Air under this piston draws a pump's bellows open. At the lowest supply, 0.2 MPa, the job needs 565 N; the supply may reach 0.5 MPa.

It slides in an 80 mm hard-anodised aluminium bore. Heights are from the bore's floor. The lower stop is a PEEK flange, 34 mm across, at 2 mm. The upper stop is a cover at 36 mm, and the travel between them is 22 mm. Air enters through the bore's wall, by an opening that reaches up to 4 mm.

The 12 mm rod comes from below and ends in a shoulder with an 8 mm spigot. An M8 nut and a 16 mm washer sit on top; at the upper stop they enter a 25 mm hole in the cover. If a stroke sensor fails, the nut pulls the piston onto the lower stop with 4869 N.

A 74.5 × 3 mm O-ring seals it. A split PTFE ring guides it, 79.9 mm outside, 1.5 mm thick and 2.5 mm wide. Room air with some acid fume reaches the upper side. Yearly need: 600.

The stops are 34 mm apart and the travel is 22 mm, so the piston is 12 mm high. At 0.2 MPa it pulls 0.2 × π/4 × (80² − 12²) = 983 N, against the 565 N needed.

The body is 79.4 mm across, 0.3 mm clear of the bore all round. The guide ring stands 0.25 mm proud of it and does the sliding, so aluminium doesn't rub on aluminium. Its groove is 76.9 mm at the root and lies near the lower face.

The O-ring's groove is centred 8 mm above the piston's lower face, 3.8 mm wide, with a 74.8 mm root. That squeezes the 3 mm cord by 13%, enough to seal with little drag. At the lower stop the seal stays above the air opening, whose edge would cut it.

The 8.1 mm hole centres the piston on the rod. Under the washer the failed-sensor pull gives 4869 / 146 mm² = 33 MPa, which 6061-T6 bears easily. I turn it from bar and anodise it against the fumes.

CAD program (build123d, mm):

```python
"""Piston; z = 0 is its lower face, which lies 2 mm above the bore's floor at the lower stop."""

from collections import namedtuple
from build123d import *

Thread = namedtuple("Thread", "d pitch drill flank", defaults=[60])
M8 = Thread(8, 1.25, 6.8)
PLAY = 0.1
EDGE = 0.5
PISTON_D, PISTON_H, PISTON_ROOM, PISTON_ROOT, PISTON_GROOVE, PISTON_SEAL_Z = 80, 12, 0.6, 74.8, 3.8, 8
BAND_W = 2.5
BAND_T = 1.5
BAND_Z = 2
BAND_ROOT = PISTON_D - PLAY - 2 * BAND_T
ON = (Align.CENTER, Align.CENTER, Align.MIN)


def section(*points):
    """Half section of a round piece, from (diameter, z) points."""
    with BuildSketch(Plane.XZ) as half:
        Polygon(*[(d / 2, z) for d, z in points], align=None)
    return half.sketch


def recess(inner, outer, z, height):
    """Cuts a ring or, with inner 0, a bore about the axis."""
    revolve(section((inner, z), (outer, z), (outer, z + height), (inner, z + height)), Axis.Z, mode=Mode.SUBTRACT)


with BuildPart() as p:
    Cylinder((PISTON_D - PISTON_ROOM) / 2, PISTON_H, align=ON)
    chamfer(p.edges().sort_by(Axis.Z)[-1], EDGE)
    recess(BAND_ROOT, PISTON_D, BAND_Z, BAND_W + PLAY)
    recess(PISTON_ROOT, PISTON_D, PISTON_SEAL_Z - PISTON_GROOVE / 2, PISTON_GROOVE)
    Hole((M8.d + PLAY) / 2)

result = p.part
```
